On a cargo drone, the struts that carry the legs are fastened to the arms by this part. The arm is a level carbon tube, 40 mm outside, which mustn't be drilled here. Up to two struts arrive, one on each side. Their ends are eyes, 13 mm balls cut flat to 7.9 mm thick, with a vertical 4.2 mm hole, centred 27 mm beside the tube's axis, 15 mm below it and 241 mm out along it from the drone's centre. The struts lie level and run outward from the tube, leaning 30 degrees from square toward the drone's centre. A hard landing pushes one eye up with about 250 N. All six arms should take the same part, including those with a single strut: 1,800 a year, used outdoors.

A tube that can't be drilled has to be gripped, so this is a split ring. It is milled from 6061 plate, bored to 40 mm and slit 2 mm wide at the bottom, then anodised, because bare aluminium corrodes against carbon in the wet. One M3 screw, 31 mm below the axis, pulls it shut.

On each side a fork takes an eye in an 8 mm slot, which leaves 0.1 mm of play. The slots are open outward, so a strut can swing in at its angle. An M4 screw drops through the 4 mm upper cheek and threads into the 6 mm lower one. The fitter therefore works from above and needs no nut.

Both forks are on every part, so one design serves all six arms, and an unused fork costs some 10 g. Over the tube only a band 6 mm wide and 2.5 mm thick remains; the rest of the 20 mm length lies below, beside the forks.

The model, in OpenSCAD:

```openscad
// Arm clamp. x = 0 is the band's inner face.

$fn = 96;

CLEAR_3 = 3.4;
SLIP = 0.1;
LEAD = 0.5;
TUBE_D = 40;
BAND_R = 246;
BAND_W = 6;
BAND_D = 45;
CLAMP_L = 20;
CLAMP_HALF = 32.5;
FORK_TOP = -7;
FORK_FOOT = -25;
BRACE_Z = -15;
EYE_GAP = 8;
EYE_SLOT_Y = 22;
EYE_R = 241;
EYE_Y = 27;
PINCH_HALF = 8;
PINCH_FOOT = -34.5;
PINCH_X = 0;
PINCH_Z = -31;
SLIT = 2;
CLAMP_FILLET = 3.2;

eps = 0.01;

module outline() {
    translate([-PINCH_HALF, PINCH_FOOT])
        square([2 * PINCH_HALF, FORK_TOP - PINCH_FOOT]);
    translate([-CLAMP_HALF, FORK_FOOT])
        square([2 * CLAMP_HALF, FORK_TOP - FORK_FOOT]);
    circle(d = BAND_D);
}

module section() {
    difference() {
        // Fillets in the inner corners only
        offset(r = -CLAMP_FILLET) offset(delta = CLAMP_FILLET) outline();
        for (s = [1, -1])
            hull()
                for (y = [EYE_SLOT_Y, EYE_SLOT_Y + 20])
                    translate([s * y, BRACE_Z]) circle(d = EYE_GAP);
        circle(d = TUBE_D);
        translate([-SLIT / 2, PINCH_FOOT - eps])
            square([SLIT, -PINCH_FOOT + eps]);
    }
}

// A conical lead-in at the tube's mouth
module lead_in(d, size = LEAD) {
    translate([BAND_W - 2 * size, 0, 0])
        rotate([90, 0, 90])
            cylinder(h = 3 * size, r1 = d / 2 - size, r2 = d / 2 + 2 * size);
}

module clamp() {
    difference() {
        translate([BAND_W - CLAMP_L, 0, 0])
            rotate([90, 0, 90])
                linear_extrude(CLAMP_L) section();

        lead_in(TUBE_D);

        // Only the band rises above the fork
        translate([-CLAMP_L, -BAND_D, FORK_TOP])
            cube([CLAMP_L, 2 * BAND_D, BAND_D - FORK_TOP]);

        // Pinch screw: clearance on one side, thread on the other
        translate([PINCH_X, 0, PINCH_Z]) {
            rotate([-90, 0, 0]) cylinder(d = CLEAR_3, h = CLAMP_HALF);
            rotate([90, 0, 0]) cylinder(d = 3, h = CLAMP_HALF);
        }

        // Eye pins
        for (s = [1, -1])
            translate([EYE_R - BAND_R, s * EYE_Y, BRACE_Z]) {
                cylinder(d = 4 + 2 * SLIP, h = 10);
                rotate([180, 0, 0]) cylinder(d = 4, h = 12);
            }
    }
}

clamp();
```
